Two of these hold the moving stack of a relay together for life; nobody repairs it.
- Datum: the floor of a seat in the front plastic piece, 5.4 mm across and 0.7 mm deep. Nothing may stand out of the seat.
- The stack behind the floor: 3 mm and 1 mm of glass-filled plastic, 1.52 mm of steel, 0.2 mm of bronze. All holes are 2.1 mm.
- A live blade is embedded 1.2 mm from the hole and the seat, so the plastic must not crack.
- Behind the bronze, a magnet core's head comes within 2.1 mm of the rivet's axis. There is 1.8 mm of depth beside it.
- Load: two contacts push the front piece forward with 0.4 N each, 21.2 mm below its upper edge. The two fasteners sit 3.5 mm below that edge.
- Indoor air, up to about 110 °C near the coil.
- Quantity: 1,000,000 a year.

Strength is not the problem here. The front piece pries about its upper edge, so each rivet carries 0.4 × 21.2 / 3.5 = 2.4 N. The risk is the plastic: a solid rivet swells along its shank when it is set, and could split the wall beside the live blade.

So the tail is hollow, with a 1.4 mm bore, and is rolled over instead of upset. The bore reaches only 0.6 mm into the stack, which is still within the bronze and steel. Even at this hollow section, 1.6 mm², the stress is 2.4 / 1.6 = 1.5 MPa.

The grip is 5.72 mm, the sum of the four layers. The head, 4.8 mm across, spreads its load over the plastic, and at 0.7 mm thick it just fills the seat's depth. The rolled end is 3 mm across and 0.45 mm high, and clears the core's head by 0.6 mm.

Soft C10C steel is cold headed in two blows, then nickel plated against rust.

CAD program (FreeCAD, mm):

```python
"""Rivet. Semi-tubular: the tail rolls over without swelling the shank in the plastic."""

import math

import FreeCAD as App
import Part
from FreeCAD import Vector

SHIM_T = 0.2
ARM_T = 1.52
SHIELD_T = 1
CARRIER_T = 3.7
CARRIER_Z = ARM_T + SHIELD_T
RIVET_D = 2
RIVET_HEAD_D = 4.8
RIVET_HEAD_H = 0.7
RIVET_GRIP = SHIM_T + CARRIER_Z + CARRIER_T - RIVET_HEAD_H
RIVET_BORE, RIVET_HOLLOW, ROLL_D, ROLL_H = 1.4, 0.6, 3, 0.45  # the hollow tail, rolled over


def crowned(d, h, crown):
    """A domed head that stands on z = 0."""
    r = ((d / 2) ** 2 + crown**2) / (2 * crown)  # dome radius
    a = math.asin(d / 2 / r) / 2
    top = Vector(0, 0, h)
    middle = Vector(r * math.sin(a), 0, h - r + r * math.cos(a))
    rim = Vector(d / 2, 0, h - crown)
    dome = Part.Arc(top, middle, rim).toShape()
    sides = Part.makePolygon([rim, Vector(d / 2, 0, 0), Vector(0, 0, 0), top])
    profile = Part.Face(Part.Wire([dome] + sides.Edges))
    return profile.revolve(Vector(0, 0, 0), Vector(0, 0, 1), 360)


tail_z = -RIVET_GRIP - ROLL_H
roll = Part.makeCylinder(ROLL_D / 2, ROLL_H, Vector(0, 0, tail_z))
roll = roll.makeFillet(0.35, [e for e in roll.Edges if e.CenterOfMass.z < tail_z + 0.01])
shank = Part.makeCylinder(RIVET_D / 2, RIVET_GRIP, Vector(0, 0, -RIVET_GRIP))
head = crowned(RIVET_HEAD_D, RIVET_HEAD_H, 0.2)
bore = Part.makeCylinder(RIVET_BORE / 2, RIVET_HOLLOW + ROLL_H, Vector(0, 0, tail_z))

rivet = roll.fuse(shank).fuse(head).removeSplitter()
rivet = rivet.cut(bore).removeSplitter()

result = rivet
Part.show(result)
```
